Two of these end the travel of a welding robot's shoulder, one for each direction, so we need 800 a year.

Each stands in a flat iron face, which is zero. The iron has a 20 mm blind seat, 36 deep, with an M8 thread 14 deep in its floor. A bought polyurethane bush, 28 mm outside, 19.5 inside and 18 long, goes round the pin on the face and must not work off.

A cast lug on the arm meets the bush sideways. The lug reaches down to 7 above the face, and the arm itself passes at 46. The worst steady push, from the drive's peak torque and the arm's weight together, is 17 kN. A run-in at full speed may spoil the pin, which a fitter must then be able to change from outside with a hexagon key.

The pin is a short cantilever. The lug meets the bush from 7 to 18 mm, but 17 kN squeezes the bush's 4 mm wall until the lug lands on the collar, which stands 2 mm proud of the pin at 18 to 20 mm. So the lever to the face is up to 19 mm and the moment 17 kN × 19 mm = 323 N m. A 19.96 mm pin with an 8.5 mm hole has a section modulus of 755 mm³, which gives about 430 MPa. Quenched and tempered 42CrMo4 of this size yields at about 750 MPa, 1.7 times that, and can be turned from bar as bought.

The shank fills the 36 mm seat with 0.04 mm of play, so the iron takes the side load and the screw only holds the pin down. An M8 screw goes through the 8.5 mm hole. Its head sinks into a recess 14 mm wide and 8 deep, clear of the lug.

A 24 mm collar, 2 mm high, traps the bush. The pin stands 20 mm proud. A full-speed blow isn't covered by this sum and must be tested.

With a plain hole, a bent pin couldn't be changed: once the screw is out, nothing draws the shank from its blind seat, where 0.04 mm of play lets it jam. So the hole is tapped M10 for 10 mm from the recess's floor. The thread ends 2 mm above the face, clear of the section that bears the most.

To change a pin, the fitter takes out the M8 screw and clamps a steel bar on the pin's end with an M10 screw. Two long set screws in the bar's ends then press on the iron beside the bush and lift bar and pin together. All of them turn with hexagon keys. An M10 screw that turned against a plain bridge would reach the end of its thread after a few millimetres. The bar and its screws are to be supplied with the spare pin.

The part in CadQuery (millimetres):

```python
"""Stop pin."""

import cadquery as cq

PITCH = {3: 0.5, 4: 0.7, 5: 0.8, 6: 1, 8: 1.25, 10: 1.5, 12: 1.75}
LEAD = 0.5
SLIP = 0.04
STOP_OUT = 20
PIN_RECESS = (14, 8)
PIN_PULL = (10, 10)  # thread that a bent pin is drawn out by: diameter, depth
PIN = 20
PIN_COLLAR = (2, 2)
J2_PIN_IN = 36


def pin_section(seated):
    """The face that it stands in lies on z = 0."""
    r, collar, under, (recess, deep) = (PIN - SLIP) / 2, PIN / 2 + PIN_COLLAR[0], STOP_OUT - PIN_COLLAR[1], PIN_RECESS
    (pull, long), floor = PIN_PULL, STOP_OUT - deep
    hole = pull - PITCH[pull]  # the thread's core, which also clears the M8 screw
    inside = [(recess / 2, STOP_OUT), (recess / 2, floor), (pull / 2, floor), (pull / 2, floor - long), (hole / 2, floor - long), (hole / 2, -seated)]
    return [(r - LEAD, -seated), (r, LEAD - seated), (r, under), (collar, under), (collar, STOP_OUT - LEAD), (collar - LEAD, STOP_OUT), *inside]


result = (
    cq.Workplane("XZ")
    .polyline(pin_section(J2_PIN_IN))
    .close()
    .revolve(360, (0, 0, 0), (0, 1, 0))
)
```
